- Senses outlet pressure in a high-purity gas regulator: spring in front, gas behind. It also seals the gas from the room.
- Datum: the body's sealing ridge, z = 0, forward positive. The ridge is 39.5 mm across and 0.3 mm wide, pressed with 8.9 kN.
- A ring with a 41.1 mm skirt centres the part and clamps it outside 39 mm. Further in, the ring stands only 0.2 mm in front of it.
- A spring plate bears on the middle, flat over 20 mm and 29 mm across in all. It moves 0.55 mm back and 0.25 mm forward.
- Behind the middle, a 3 mm poppet nose stands 0.05 mm away.
- The spring gives up to 660 N, of which the poppet takes up to 64 N. The outlet must reach 6 bar; proof is 15 bar.
- Helium leakage: 1 × 10⁻⁸ mbar l/s.
- 180 a year.

The gas must move this part by half a millimetre and never get past it, so it is a single unpierced foil. It is blanked from hard-rolled 301 spring steel, 0.127 mm thick, then pressed and electropolished.

Pressure acts over about the mean of the flat centre and the clamped edge, (25 + 39) / 2 = 32 mm, or 804 mm². The spring then balances (660 − 64) / 804 = 0.74 MPa, or 7.4 bar. The margin over 6 bar covers the foil's own stiffness and the drop under flow.

A flat foil would have to stretch to move 0.55 mm, over four times its thickness. Two round folds between the centre and the rim let it flex instead. They are 0.55 mm deep and dip toward the gas, because the ring in front leaves only 0.2 mm.

The 25 mm centre stays flat for plate and poppet. The rim is flat from 39 to 41 mm, where the ridge beds in at 8,900 / (π × 39.5 × 0.3) = 240 MPa.

The model, in OpenSCAD:

```openscad
// Process diaphragm.

$fn = 192;

rim = 41;
foil = 0.127;
centre = 25;
span = 39;
fold = 0.55;
folds = 2;

inner = centre / 2;
outer = span / 2;
wave = (outer - inner) / folds;

bend = (pow(wave / 4, 2) + pow(fold / 2, 2)) / fold;  // radius of every arc in a fold
turn = asin(wave / 4 / bend);                         // steepest slope of a fold
steps = 8;                                            // facets from level to steepest

function crest(r, z, a) = [r + bend * sin(a), z - bend * (1 - cos(a))];
function trough(r, z, a) = [r + bend * sin(a), z + bend * (1 - cos(a))];

// One fold from r, without its last point
function fold_points(r, z) = concat(
    [for (i = [0 : steps - 1]) crest(r, z, turn * i / steps)],
    [for (i = [-steps : steps - 1]) trough(r + wave / 2, z - fold, turn * i / steps)],
    [for (i = [-steps : -1]) crest(r + wave, z, turn * i / steps)]
);

// One face of the foil, from the axis to the rim
function face_points(z) = concat(
    [[0, z]],
    [for (k = [0 : folds - 1]) each fold_points(inner + k * wave, z)],
    [[outer, z], [rim / 2, z]]
);

function reversed(points) = [for (i = [len(points) - 1 : -1 : 0]) points[i]];

module diaphragm() {
    rotate_extrude()
        polygon(concat(face_points(0), reversed(face_points(foil))));
}

diaphragm();
```
